Please design the removable lid of a long equipment box on a climbing robot.

The opening is 162 by 900 mm, and the lid drops in flush with the rim. The box's long sides have holes for 4 mm wood screws, 9 mm below the rim, at −380, −130, 120 and 380 mm from the middle; the screws reach about 22 mm into the lid. A strip of sponge seals the joint all round at the lid's lower edge. It needs a recess 3 mm wide and 5 mm high. The equipment inside comes to 25 mm below the rim, and a 10 mm rod that crosses the box near its middle comes to 20 mm below it.

A load of 39 kg may be strapped on near the middle. The robot works in rain and hangs on walls, so save weight. 6 a year.

Wood screws into the lid's edges and a wish for low weight suit birch plywood, 18 mm thick, routed and painted. With the screws at half thickness, 7 mm of wood lies above and below each; in the outer 2.5 mm, over the sponge's recess, only 2 mm lies below.

I hollow the underside with a pocket of 102 by 840 mm, 9 mm deep. That takes out 0.77 litres of wood, about half a kilogram. The solid border left is 29.5 mm wide, and the 2.8 mm pilot holes, 24.5 mm deep, end within it.

The load is 383 N. On a strip 200 mm wide across the 162 mm span, the thin middle sees 383 × 162/4 / (200 × 9²/6) = 6 MPa, which is low for birch.

A rebate of 2.5 by 5 mm round the lower edge houses the sponge. The upper edges are broken by 1 mm.

At 162 by 900 mm the lid would be exactly the size of the opening, and with paint on it it would jam. So its edges stand back by 0.5 mm all round, and it measures 161 by 899 mm. The rebate's inner wall is at 156 by 894 mm, so that the sponge has its 3 mm: 2.5 mm in the wood and 0.5 mm in the gap.

The model, in FreeCAD:

```python
"""Box top. The lid, hollowed from below; the other five panels are glued together and sealed with paint inside and out."""

import FreeCAD as App
import Part
from FreeCAD import Vector

BOX_W = 198
BOX_FRONT = -628
BOX_REAR = 308
PANEL_T = 18
SEAM_BREAK = 1
PANEL_L = BOX_REAR - BOX_FRONT - 2 * PANEL_T
PANEL_W = BOX_W - 2 * PANEL_T
BOX_MID = (BOX_FRONT + BOX_REAR) / 2
PANEL_SCREWS = (-540, -290, -40, 220)
LID_REBATE, LID_GASKET, LID_POCKET = 3, (4.5, 5), (102, 840, 9)  # the gasket's width, which is squeezed by a third, and its height
LID_PLAY = 0.5  # all round, for the paint; the rebate counts from the opening's edge
X = Vector(1, 0, 0)


def block(width, length, height):
    """A block round the middle of the box, standing on z = 0."""
    return Part.makeBox(width, length, height, Vector(-width / 2, BOX_MID - length / 2, 0))


def panel():
    """Top or bottom of the box: its middle lies at y = -160, and z counts up from the lower face."""
    board = block(PANEL_W, PANEL_L, PANEL_T)
    holes = [
        Part.makeCylinder(2.8 / 2, 25, Vector(s * PANEL_W / 2, y, PANEL_T / 2), X * -s)
        for s in (-1, 1)
        for y in PANEL_SCREWS
    ]
    return board.cut(holes)


def lid_rim(width, height):
    """A band of this width round the floor of the lid's rebate."""
    w, length = PANEL_W - 2 * LID_REBATE, PANEL_L - 2 * LID_REBATE
    return block(w + 2 * width, length + 2 * width, height).cut(block(w, length, height))


top = panel().common(block(PANEL_W - 2 * LID_PLAY, PANEL_L - 2 * LID_PLAY, PANEL_T))
top = top.makeChamfer(SEAM_BREAK, [e for e in top.Edges if e.BoundBox.ZMin > PANEL_T - 0.01])
top = top.cut(lid_rim(LID_REBATE, LID_GASKET[1]))

pocket = block(*LID_POCKET)
pocket = pocket.makeFillet(12, [e for e in pocket.Edges if e.BoundBox.ZLength > LID_POCKET[2] - 0.01])
top = top.cut(pocket)

result = top
Part.show(result)
```
